This is the platform of a small indoor robot car. It carries the user's controller and joins two motor drives to a swivel caster.

Datum: the centre line, 51 mm behind the drive axle; x points to the axle.
- Drives: M3 threads under the deck at x 43 and 59, y ±32.
- Caster: four M3 studs on 23 (x) by 30 mm, centred at x −46.5. Its wheel touches the floor up to 16 mm further back.
- Two upright sockets, 13.9 (x) by 4.8 mm, at x 51, y ±6.5, end 1.25 mm above the deck's underside. Plugs enter from above.
- Controllers, centred at x 2.5: holes on 58 x 49 mm either way round, and on a 44.5 mm square.
- Spare 3 mm fixings for pupils' sensors.
- Wheels fill the space beyond y ±53 near the axle.
- Payload 1.5 kg at x 2.5; the deck should weigh under 100 g.
- 5,000 a year.

A flat plate does the whole job, so I cut it from 2 mm 5052-H32 sheet and paint it black. With 77 round holes and slots, laser cutting saves a costly die at 5,000 a year.

With the caster trailing, its wheel carries 14.7 × 48.5 / 113.5 = 6.28 N. That bends the deck by 6.28 × 65 = 408 N mm under the payload. About 85 mm of metal is left there, so the stress is 408 / (85 × 4 / 6) = 7 MPa. Even tripled at a hole's edge it is far below yield. A steel plate of this thickness would weigh about 200 g.

The plate is 100 mm wide, which leaves 3 mm to each wheel, and 142.5 mm long. All screw holes are 3.2 mm, to clear M3. The socket windows are 15 x 6 mm, with about 0.6 mm of room all round. The spare holes are mirrored about the centre line. Corners are rounded to 10 mm at the caster end and 5 mm at the drive end.

The part in FreeCAD (millimetres):

```python
"""Deck."""

from math import cos, radians, sin
import FreeCAD as App
import Part
from FreeCAD import Vector

AXLE_X = 51
SWIVEL_X = -46.5
DECK_T, DECK_W, DECK_REAR, DECK_FRONT = 2, 100, -68.5, 74
DECK_REAR_R, DECK_FRONT_R = 10, 5
HOLE_D, CENTRE_HOLE_D = 3.2, 10
STAR_SLOT = (11.5, 22)  # radii of the four diagonal slots' ends
CONTROLLER_X, CONTROLLER_PATTERNS = 2.5, [(58, 49), (49, 58), (44.5, 44.5)]
SERVO_X, SERVO_PCD, SERVO_HOLES = -49, 16, 8
BRACKET_PITCH, BRACKET_ROW, SPARE_ROWS = 16, 32, (27.5, 42)
CASTER_PATTERN = (23, 30)
SPARE_HOLES = [(-63, 44), (-58.5, 45.5), (-54, 41.5), (-54.5, 32), (-54, 27.5), (-49.5, 19), (-36, 45.5),
               (-38, 41.5), (-37.5, 32), (-38, 27.5), (-19, 46.5), (13.5, 35), (33.5, 35), (69, 45.5)]  # and mirrored
SIDE_SLOTS = [[(-18.5, 40), (2, 40)], [(-27, 44), (-24, 44)], [(24, 46.5), (26.5, 44), (29, 44)]]  # and mirrored
CROSS_SLOT_X, CROSS_SLOT_L = (33, 69.5), 20
WINDOW, WINDOW_Y = (15, 6), 6.5  # each takes a PH 2.0 six-pin socket and its plug


def polar(r, angle):
    return (r * cos(radians(angle)), r * sin(radians(angle)))


def corners(centre_x, size):
    return [(centre_x + i * size[0] / 2, j * size[1] / 2) for i in (-1, 1) for j in (-1, 1)]


DECK_SCREWS = corners(AXLE_X, (BRACKET_PITCH, 2 * BRACKET_ROW))
STUDS = corners(SWIVEL_X, CASTER_PATTERN)


def deck_holes():
    holes = [(x, s * y) for x, y in SPARE_HOLES for s in (-1, 1)] + DECK_SCREWS + STUDS
    holes += [p for size in CONTROLLER_PATTERNS for p in corners(CONTROLLER_X, size)]
    holes += [p for row in SPARE_ROWS for p in corners(AXLE_X, (BRACKET_PITCH, 2 * row))]
    ring = [polar(SERVO_PCD / 2, k * 360 / SERVO_HOLES) for k in range(SERVO_HOLES)]
    return holes + [(SERVO_X + x, y) for x, y in ring]


def deck_slots():
    paths = [[(x, s * y) for x, y in path] for path in SIDE_SLOTS for s in (-1, 1)]
    paths += [[(x, -CROSS_SLOT_L / 2), (x, CROSS_SLOT_L / 2)] for x in CROSS_SLOT_X]
    paths += [[polar(r, angle) for r in STAR_SLOT] for angle in range(45, 360, 90)]
    return [(Vector(*a, 0), Vector(*b, 0)) for path in paths for a, b in zip(path, path[1:])]


def slot(start, end):
    along = (end - start).normalize() * (HOLE_D / 2)
    side = Vector(along.y, -along.x, 0)
    outline = [
        Part.LineSegment(start + side, end + side),
        Part.Arc(end + side, end + along, end - side),
        Part.LineSegment(end - side, start - side),
        Part.Arc(start - side, start - along, start + side),
    ]
    return Part.Face(Part.Wire([g.toShape() for g in outline])).extrude(Vector(0, 0, DECK_T))


def upright_edges(shape, x):
    return [e for e in shape.Edges
            if abs(e.CenterOfMass.x - x) < 0.01 and abs(e.CenterOfMass.z - DECK_T / 2) < 0.01]


deck = Part.makeBox(DECK_FRONT - DECK_REAR, DECK_W, DECK_T, Vector(DECK_REAR, -DECK_W / 2, 0))
deck = deck.makeFillet(DECK_REAR_R, upright_edges(deck, DECK_REAR))
deck = deck.makeFillet(DECK_FRONT_R, upright_edges(deck, DECK_FRONT))

cutters = [Part.makeCylinder(CENTRE_HOLE_D / 2, DECK_T)]
cutters += [Part.makeCylinder(HOLE_D / 2, DECK_T, Vector(x, y, 0)) for x, y in deck_holes()]
cutters += [slot(start, end) for start, end in deck_slots()]
cutters += [Part.makeBox(*WINDOW, DECK_T, Vector(AXLE_X - WINDOW[0] / 2, y - WINDOW[1] / 2, 0))
            for y in (-WINDOW_Y, WINDOW_Y)]

result = deck.cut(cutters).removeSplitter()
Part.show(result)
```
